- A contact under the nose of a floor robot, through which a flat charging plate feeds it 19 V at up to 1 A.
- The plate's sprung contact presses from below, and may land up to 7 mm off the pad's centre in any direction.
- Datum: pad centre, on the robot's underside.
- The plastic floor has a recess 25 × 23 mm and 0.3 mm deep, with 1.7 mm of plastic above it.
- Two slots of 6.8 × 1.2 mm pass through that floor, centred 9.4 mm ahead of and behind the datum.
- A lead is soldered on from inside.
- The pad rides 10 mm above dusty and damp floors, rubs on carpet and sills, and must not snag or corrode.
- 120,000 a year.

A contact that can land 7 mm off centre needs a face well over 14 mm each way, so the face is 20 × 17 mm with 2 mm corner radii. At 0.3 mm thick it lies flush in its recess, so no edge stands proud. The recess leaves an open groove 2.5 to 3 mm wide round it, so I stamp the pad with its burr on the inner side, and the edge that faces the carpet is the rounded one.

I stamp it from brass strip, which bends tightly, solders well and carries 1 A easily. Nickel plating protects it from damp and wear.

Two tabs 6 mm wide leave its front and rear edges, pass through the slots and are folded inward over the plastic. They hold the pad without screws or glue, and the lead is soldered to one of them. That is done while the tab still stands upright, with its end 2.6 mm above the plastic, because the heat would melt the ABS under a folded tab. The bends have an inner radius of 0.3 mm, equal to the thickness. Each folded end overlaps the plastic by about 2.2 mm, with only 0.03 mm of play, so the pad doesn't rattle.

CAD program (FreeCAD, mm):

```python
"""Charging pad. Face at z = 0. Its two tabs pass through slots and are bent over the land behind."""

import FreeCAD as App
import Part
from FreeCAD import Vector

PAD_SIZE = (20, 17)
PAD_T = 0.3
PAD_TAB = 6
PAD_LAND = 1.7


def plate(w, h, t, r):
    box = Part.makeBox(w, h, t, Vector(-w / 2, -h / 2, 0))
    return box.makeFillet(r, [e for e in box.Edges if abs(e.Length - t) < 1e-6])


def band(y, z, back, t, r, width):
    """A strip of thickness t along a centre line, with bends of inner radius r."""
    outer, inner, tip = y + t / 2, y - t / 2, y - back
    half = [(outer, 0), (outer, z + t / 2), (tip, z + t / 2), (tip, z - t / 2), (inner, z - t / 2), (inner, t)]
    outline = half + [(-a, b) for a, b in half[::-1]]
    points = [Vector(-width / 2, a, b) for a, b in outline]
    strip = Part.Face(Part.makePolygon(points + points[:1])).extrude(Vector(width, 0, 0))
    for flank, radius in ((inner, r), (outer, r + t)):
        bends = [e for e in strip.Edges
                 if abs(e.Length - width) < 1e-6 and abs(abs(e.CenterOfMass.y) - flank) < 1e-6]
        strip = strip.makeFillet(radius, bends)
    return strip


size = PAD_SIZE
land = PAD_LAND

y, z, back = size[1] / 2 + 0.65, land + 1.6 * PAD_T, 2.6
p = plate(*size, PAD_T, 2)
p = p.fuse(band(y, z, back, PAD_T, PAD_T, PAD_TAB)).removeSplitter()

result = p
Part.show(result)
```
